- Smooth wheel that bends a toothed belt inward, running on the belt's back.
- The belt is 20 mm wide and turns through 60° here. Its cords allow a back bend of no less than 30 mm diameter.
- A driver passes close by with a hollow of 15.4 mm radius about the roller's centre.
- Two sealed bearings, 15 × 24 × 5 mm, sit on a fixed axle. Their outer rings turn with the wheel and must not creep.
- 21.8 mm of height is free.
- Worst load 1,180 N, with a jaw blocked; the wheel turns back and forth by about a third of a turn.
- 5 to 90 °C, inside a closed housing.
- Make 900 a year.

The diameter has almost no freedom: the belt asks for 30 mm and the passing driver allows less than 30.8 mm. I take 30 mm, which leaves 0.4 mm all round.

The roller is turned from free-cutting steel bar. Steel grows with the bearing rings, so a light press of 0.012 mm holds from 5 to 90 °C. The wall outside the bearings is 3 mm.

At 21 mm the rim is 1 mm wider than the belt, and 0.5 mm chamfers lead the belt on. Each end has a 5 mm deep bearing seat. The waist between them is 22 mm in diameter, so each outer ring presses home against a lip of about 1 mm. With one bearing at each end, the 1,180 N is shared evenly, 590 N each.

The model, in CadQuery:

```python
"""Roller."""

import cadquery as cq

LEAD = 0.3
ROLLER_D = 30
BEARING = (15, 24, 5)  # 6802
SNUG = 0.012  # off the diameter of the bearing's seat, for a press fit
WHEEL_W = 21
WHEEL_LIP = 1
WHEEL_LEAD = 0.5

seat_d = BEARING[1] - SNUG
waist_d = BEARING[1] - 2 * WHEEL_LIP

blank = (
    cq.Workplane("XY")
    .circle(ROLLER_D / 2)
    .extrude(WHEEL_W)
    .faces("<Z or >Z")
    .edges()
    .chamfer(WHEEL_LEAD)
)

# A seat for the bearing at each end, and the waist between them
result = (
    blank.faces(">Z")
    .workplane()
    .cboreHole(waist_d, seat_d, BEARING[2])
    .faces("<Z")
    .workplane()
    .hole(seat_d, BEARING[2])
    .faces("<Z or >Z")
    .edges(cq.selectors.RadiusNthSelector(0))
    .chamfer(LEAD)
)
```
